A 7.5 kg bench pump is carried in one hand by this part, which stands on the rear edge of the cylinder head. Datum: top of the head's flange, midway between the two rear head screws; y runs back.
- Screws: M5 × 45 at x = ±44.5, 2 kN each, with 10 mm washers. Each runs in a metal tube, 8 mm outside and 20.5 mm long, that stands on the flange and is pressed into the handle.
- Load: 75 N upwards. The pump's centre of mass lies 34 mm behind the screws, and it should hang level.
- Below the grip a relief valve with a pull ring reaches 17 mm up, at x 7 to 30, back to y = 56. Leave 30 mm for fingers above it and 90 mm across.
- Gauges stand beyond x = −96 and x = +75.
- Warm head below; damp laboratory air.
- Make 10,000 a year.

To hang level, the grip has to sit 34 mm behind its own feet, so the legs rise and then sweep back. Each leg sees 75 × 34 / 2 = 1,275 Nmm at its foot. The leg is 5.2 mm thick at the back and narrows towards the front for draft, which leaves about 4.3 mm at the foot. With a section that thick and 12.5 mm deep that is about 11 MPa, little for PA6 with 30% glass, which also stands the warmth of the head.

Plastic would creep under 2 kN, so the boss ends level with the 20.5 mm tube, within 0.1 mm, and the tube takes the screw's force. Its hole is 7.95 mm for a press fit.

The grip is 20 mm deep, y 24 to 44, and its underside is 57 mm up, 40 mm above the top of the relief valve. There is over 100 mm between the legs. A solid bar that thick would sink and cool slowly, so five pockets core it from behind, 15.5 mm deep, with 2 mm ribs between. They face the way the mould opens.

The model, in FreeCAD:

```python
"""Handle."""

import math

import FreeCAD as App
import Part
from FreeCAD import Vector

DRAFT = 1.5
SCREW_X = 44.5
HANDLE_BOSS_H = 20.5
HANDLE_BOSS_R = 5.9
HANDLE_REACH = 44
HANDLE_LEG_T = 5.2
SPACER_HOLE = 7.95
HANDLE_LEG_FRONT = [(55, -2), (59, 47), (62.5, 78)]
HANDLE_REAR_EDGE = [(9.5, 0), (9.5, 47), (30, 57.3), (HANDLE_REACH, 57.8)]
GRIP_ROWS = [(-58, 73), (-35, 76), (35, 76), (58, 73)]  # place across, top
GRIP_CELL = 23

FLAT = App.Rotation()
SIDEWAYS = App.Rotation(Vector(1, 1, 1), 120)  # u along y, v along z
UPRIGHT = App.Rotation(Vector(1, 0, 0), 90)  # u along x, v along z


def shape(origin, rotation, *corners):
    """A flat outline from corners (u, v) or (u, v, radius)."""
    points = [Vector(c[0], c[1], 0) for c in corners]
    bends = []
    for i, corner in enumerate(corners):
        point = points[i]
        if len(corner) < 3:
            bends.append((point, None, point))
            continue
        radius = corner[2]
        back = (points[i - 1] - point).normalize()
        ahead = (points[(i + 1) % len(points)] - point).normalize()
        half = back.getAngle(ahead) / 2
        reach = radius / math.tan(half)
        middle = point + (back + ahead).normalize() * (radius / math.sin(half) - radius)
        bends.append((point + back * reach, middle, point + ahead * reach))

    edges = []
    for i, (start, middle, end) in enumerate(bends):
        if middle is not None:
            edges.append(Part.Arc(start, middle, end).toShape())
        edges.append(Part.LineSegment(end, bends[(i + 1) % len(bends)][0]).toShape())
    wire = Part.Wire(edges)
    wire.Placement = App.Placement(origin, rotation)
    return wire


def oblong(u0, v0, u1, v1, *radius):
    return [(u, v, *radius) for u, v in ((u0, v0), (u1, v0), (u1, v1), (u0, v1))]


def tapered(y, depth, taper, u0, v0, u1, v1, radius):
    """A rounded oblong block from y towards the front, narrowing by taper degrees."""
    inset = depth * math.tan(math.radians(taper))
    base = shape(Vector(0, y, 0), UPRIGHT, *oblong(u0, v0, u1, v1, radius))
    end = shape(
        Vector(0, y - depth, 0),
        UPRIGHT,
        *oblong(u0 + inset, v0 + inset, u1 - inset, v1 - inset, radius - inset),
    )
    return Part.makeLoft([base, end], True, True)


rear, bottom = HANDLE_REAR_EDGE, HANDLE_REAR_EDGE[3][1]

# leg, narrowing towards the front
leg_length = HANDLE_REACH + 10
leg_outline = HANDLE_LEG_FRONT + [(x - HANDLE_LEG_T, z) for x, z in HANDLE_LEG_FRONT[::-1]]
leg_root = Part.makePolygon([Vector(x, HANDLE_REACH, z) for x, z in leg_outline + leg_outline[:1]])
leg_tip = Part.Face(leg_root).makeOffset2D(-leg_length * math.tan(math.radians(0.6)), 2).OuterWire
leg_tip = leg_tip.translated(Vector(0, -leg_length, 0))
side = shape(
    Vector(0, 0, 0),
    SIDEWAYS,
    rear[0],
    (*rear[1], 15),
    rear[2],
    rear[3],
    (HANDLE_REACH, 74.3),
    (24, 73.3, 5),
    (-7.5, 49, 22),
    (-3, 0),
)
handle = Part.makeLoft([leg_root, leg_tip], True, True).common(Part.Face(side).extrude(Vector(70, 0, 0)))

front_edges = []
for face in handle.Faces:
    u0, u1, v0, v1 = face.ParameterRange
    normal = face.normalAt((u0 + u1) / 2, (v0 + v1) / 2)
    if normal.y < -0.03 and abs(normal.x) < 0.01:
        for edge in face.Edges:
            tangent = edge.tangentAt((edge.FirstParameter + edge.LastParameter) / 2)
            if abs(tangent.x) < 0.5:
                front_edges.append(edge)
handle = handle.makeFillet(1.3, front_edges)

# screw boss, with a guard behind the screw's head
inner, outer = SCREW_X - HANDLE_BOSS_R, HANDLE_LEG_FRONT[0][0] - 1.6
boss_outline = shape(
    Vector(0, 0, 0),
    FLAT,
    (inner + 0.1, -HANDLE_BOSS_R, 5.6),
    (SCREW_X + 1.2, -HANDLE_BOSS_R),
    (outer - 0.3, -3),
    (outer, rear[0][0]),
    (inner - 0.1, rear[0][0]),
)
boss_side = shape(
    Vector(0, 0, 0),
    SIDEWAYS,
    (-8.5, 0),
    (11.5, 0),
    (11.5, HANDLE_BOSS_H + 0.1),
    (-8.5, HANDLE_BOSS_H - 0.1),
)
boss = Part.Face(boss_outline).extrude(Vector(0, 0, HANDLE_BOSS_H + 1))
boss = boss.common(Part.Face(boss_side).extrude(Vector(70, 0, 0)))
guard = tapered(rear[0][0], 3.6, DRAFT, inner - 0.1, HANDLE_BOSS_H - 4, outer + 1, 36, 1.5)
handle_hole = Part.makeCylinder(SPACER_HOLE / 2, HANDLE_BOSS_H + 0.1, Vector(SCREW_X, 0, 0))
handle = handle.fuse(boss).fuse(guard).cut(handle_hole)
for x, depth in ((inner + 2.4, 3.2), (SCREW_X + 5.8, 10)):  # cored from behind
    handle = handle.cut(tapered(rear[0][0], depth, 1, x, 2.5, outer - 1, HANDLE_BOSS_H - 2.5, 0.8))
handle = handle.fuse(handle.mirror(Vector(0, 0, 0), Vector(1, 0, 0)))

nose = Vector(*rear[2], 0) - (Vector(*rear[3], 0) - Vector(*rear[2], 0)).normalize() * 6
grip_sections = [
    shape(
        Vector(x, 0, 0),
        SIDEWAYS,
        (nose.x, nose.y, 5.5),
        rear[3],
        (HANDLE_REACH, top),
        (nose.x, top - 1.5, 7.5),
    )
    for x, top in GRIP_ROWS
]
handle = handle.fuse(Part.makeLoft(grip_sections, True, True))
for x in range(-2 * GRIP_CELL, 3 * GRIP_CELL, GRIP_CELL):  # the grip is cored from behind
    half, top = GRIP_CELL / 2 - 1, 70.5 if abs(x) > GRIP_CELL else 72.5
    handle = handle.cut(tapered(HANDLE_REACH, 15.5, 2, x - half, bottom + 3, x + half, top, 2.5))

result = handle.removeSplitter()
Part.show(result)
```
